The hub of a starter's rope reel is hollow, with cells between webs, and one cell holds the rope's knot. We need a floor over these cells for a heavy spiral spring that slides on it. It must come out again when the rope is changed.

Measure from the reel's axis and down from the floor's surface. The seat is a ring-shaped rebate, 21.6 mm inside, 53.4 mm outside and 0.5 mm deep; nothing may stand above it. In two opposite cells, 8.4 mm deep, stands a springy arm, 6.5 mm wide and 1 mm thick. Its inner face is at radius 21.4, and its barb points inward to radius 20.8, with the underside 1.6 mm down. The arm's head ends 0.2 mm below the surface. From there the barb's top slopes inward to its point, 1.3 mm down.

A cam's hub, 30 mm across, stands on the part and turns against it. 200,000 a year.

A sliding steel spring and a turning hub would wear a plastic lid 0.5 mm thick, so this is galvanised steel, DX51D, of just that thickness. It fills the rebate and ends flush. The ring is 53 mm outside and 22.5 mm inside, a loose fit in its seat.

The arms need something to catch below the surface. I pierce two opposite windows and leave a 5 mm tongue in each, bent down 30° at an inside radius of 1 mm. Its tip ends at radius 21.3, so the barb overlaps it by 0.5 mm. On the way in, the tongue's tip slides down the barb's sloping top and pushes the arm aside by itself.

Each window is 7 mm wide, so the 6.5 mm arm also keys the plate against turning. It runs out to radius 23.5, past the arm, which leaves room to push the arm back and lift the plate. One progressive die pierces, bends and blanks it.

The model, in CadQuery:

```python
"""Knot plate. A ring with a tongue in each of two windows, bent down to pass under the reel's barbs.

Z runs up from the ring's underside, so the floor's surface is at Z = PLATE_T.
"""

import math
import cadquery as cq

PLATE_D, PLATE_HOLE_D, PLATE_T = 53, 22.5, 0.5  # the steel floor over the reel's cells
TONGUE_AT, TONGUE_W, TONGUE_L, TONGUE_ANGLE, TONGUE_R, TONGUE_WINDOW = 17.5, 5, 3.5, 30, 1, (7, 6.5)  # its two tongues


def bend(radius, angle, along=0):
    """A point on the tongue's bend, or a length along the straight that leaves it there."""
    a = math.radians(angle)
    return (
        TONGUE_AT + radius * math.sin(a) + along * math.cos(a),
        -TONGUE_R + radius * math.cos(a) - along * math.sin(a),
    )


def make_ring(outer, hole, thickness):
    return cq.Workplane("XY").circle(outer / 2).circle(hole / 2).extrude(thickness)


start = TONGUE_AT - PLATE_T
inner, outer = TONGUE_R, TONGUE_R + PLATE_T

window_at = start + TONGUE_WINDOW[1] / 2
windows = (
    cq.Workplane("XY")
    .pushPoints([(0, window_at), (0, -window_at)])
    .rect(*TONGUE_WINDOW)
    .extrude(PLATE_T)
    .edges("|Z")
    .fillet(PLATE_T / 2)
)

tongue = (
    cq.Workplane("YZ")
    .moveTo(start, 0)
    .lineTo(TONGUE_AT, 0)
    .threePointArc(bend(inner, TONGUE_ANGLE / 2), bend(inner, TONGUE_ANGLE))
    .lineTo(*bend(inner, TONGUE_ANGLE, TONGUE_L))
    .lineTo(*bend(outer, TONGUE_ANGLE, TONGUE_L))
    .lineTo(*bend(outer, TONGUE_ANGLE))
    .threePointArc(bend(outer, TONGUE_ANGLE / 2), (TONGUE_AT, PLATE_T))
    .lineTo(start, PLATE_T)
    .close()
    .extrude(TONGUE_W / 2, both=True)
)

result = (
    make_ring(PLATE_D, PLATE_HOLE_D, PLATE_T)
    .cut(windows)
    .union(tongue)
    .union(tongue.mirror("XZ"))
)
```
